A riders' platform is raised by one linear actuator, whose foot pushes against this cross piece in the chassis.

Requirements:
- It joins two upper rails and two lower rails, all 50 mm wide and centred 320 mm either side of the machine's centre line. The upper rails' undersides are 100 mm above the lower rails' tops.
- Two 8 mm lugs are welded to its front face, their inner faces 16.5 mm either side of the centre line. The actuator's pin lies 70 mm ahead of that face and 62 mm below the upper rails.
- The actuator can push with 17 kN before it cuts out. The thrust on the part points rearward and down, from 25 degrees below horizontal with the platform low to 55 degrees with it high.
- The load repeats at every lift, and the piece must not be what limits the frame's life.
- Quantity: 24 a year.

With the platform low, 17 kN splits into 15.4 kN rearward and 7.2 kN down, at the middle of a 640 mm span. As a simple beam that gives 2.5 and 1.15 kN·m.

A closed section is right, because the pin's offset also twists the piece. The rails fix its height at 100. I choose 50 × 100 × 6 tube in S355, sawn to 690 so that it covers both rails fully. The bending stresses are 2.5 kN·m / 23,500 mm³ = 106 MPa and 1.15 kN·m / 35,800 mm³ = 32 MPa, together about 138 against a yield of 355.

With 2 mm walls the same sum passes 300 MPa, before twist and before the lugs bend the front wall locally. The 6 mm wall answers both. There are no holes, but the lugs' welds cross the front wall at the middle, where the moment peaks.

Under a load that repeats, those welds set the life, not the yield. Handbooks give such a cross weld two million swings of 80 MPa, and the life falls with the cube of the stress. At 138 MPa that leaves 2,000,000 × (80/138)³ = 390,000 lifts, before the wall's local bending. That is with the full 17 kN every time; an ordinary lift stays below the cut-out, and half the force lasts eight times as long. Walls of 2 mm, at over 300 MPa, would last under 40,000 full lifts.

The part in CadQuery (millimetres):

```python
"""Lift tie. It lies along X from one end, so the machine's centre line is at X = 345; Y points ahead and Z up."""

import cadquery as cq

RAIL = (50, 100, 2)
CORNER = 2  # a tube's corner radius, in walls
BAY_Y = 295  # from the centre line to the rails' inner faces
LIFT_TIE = (50, 100, 6)
length = 2 * (BAY_Y + RAIL[0])

w, h, wall = LIFT_TIE
outer = cq.Workplane("YZ").rect(w, h).extrude(length).edges("|X").fillet(CORNER * wall)
bore = (
    cq.Workplane("YZ")
    .rect(w - 2 * wall, h - 2 * wall)
    .extrude(length)
    .edges("|X")
    .fillet((CORNER - 1) * wall)
)

result = outer.cut(bore)
```
